Please design the cover that closes one side of the robot's eight-sided base. It keeps hands and dust off the wiring and carries no load. Heights are from the foot plate's top, distances from the base's vertical axis.

A post behind the cover has a flat outer face 40 mm wide, 96 mm from the axis. It has two M4 threads on its centre line, at 36 and 136 mm. The ring above starts at 173 mm and must not rest on the cover.

The front and rear covers are already fitted. Their flat wings lie on the neighbouring diagonals, at 45° to your face, with outer surfaces 95.95 mm from the axis. Each wing ends 37.5 mm past its diagonal's middle, towards your side, and that edge must be hidden. The air is clean and dry. We need 300 a year.

The cover only has to stay flat and close two gaps, so 1 mm 5052-H32 sheet is enough. It is laser-cut and bent twice, and the alloy takes the 1 mm inside radius.

The main face lies directly on the post, with two 4.5 mm holes over the threads. At each side a short wing turns back 45°. Its inner surface is 96 mm from the axis, 0.05 mm outside the neighbouring cover. The wings are about 10 mm long and lap the neighbours by 7.4 mm, which hides their edges without another screw. Because it laps outside, this cover comes off first.

The height is 172.5 mm. That leaves 0.5 mm under the ring, so the ring's load stays on the posts.

The model, in FreeCAD:

```python
"""Side cover. Its short wings lap over the front and rear covers."""

import math
import FreeCAD as App
import Part
from FreeCAD import Vector

FOOT_T = 10
Z_RING = 183
FLATS, COVER_T = 97, 1  # half of the octagon across its flats
POST_H = Z_RING - FOOT_T
COVER_H, COVER_SCREW_Z = POST_H - 0.5, (46, 146)
THREADS = {2: (0.4, 2.4, 4.3), 3: (0.5, 3.4, 6.2), 4: (0.7, 4.5, 7.5), 5: (0.8, 5.5, 9.5), 6: (1.0, 6.6, 11), 8: (1.25, 9, 15)}


def round_bends(shape, x, radius):
    """Rounds the upright edges that lie at x."""
    edges = [e for e in shape.Edges
             if e.BoundBox.ZLength > COVER_H / 2 and abs(e.CenterOfMass.x - x) < 1e-4]
    return shape.makeFillet(radius, edges)


def cover(diagonal, reach):
    """A sheet over the face toward +x, with wings on the diagonals whose middle lies at diagonal; they end at x = reach."""
    across = diagonal * math.sqrt(2)
    inside = FLATS - COVER_T
    shift = COVER_T / math.sqrt(2)

    # one half of the profile, from the outer bend round the wing's end to the inner bend
    half = [
        (FLATS, across + shift - FLATS),
        (reach + shift / 2, across - reach + shift / 2),
        (reach - shift / 2, across - reach - shift / 2),
        (inside, across - shift - inside),
    ]
    points = [Vector(x, y, 0) for x, y in half]
    points += [Vector(x, -y, 0) for x, y in reversed(half)]
    profile = Part.Face(Part.makePolygon(points + points[:1]))
    sheet = profile.extrude(Vector(0, 0, COVER_H))

    sheet = round_bends(sheet, FLATS, 1 + COVER_T)
    sheet = round_bends(sheet, inside, 1)

    for z in COVER_SCREW_Z:
        hole = Part.makeCylinder(THREADS[4][1] / 2, COVER_T, Vector(inside, 0, z - FOOT_T), Vector(1, 0, 0))
        sheet = sheet.cut(hole)
    return sheet


result = cover(FLATS - COVER_T / 2, 89.5)
Part.show(result)
```
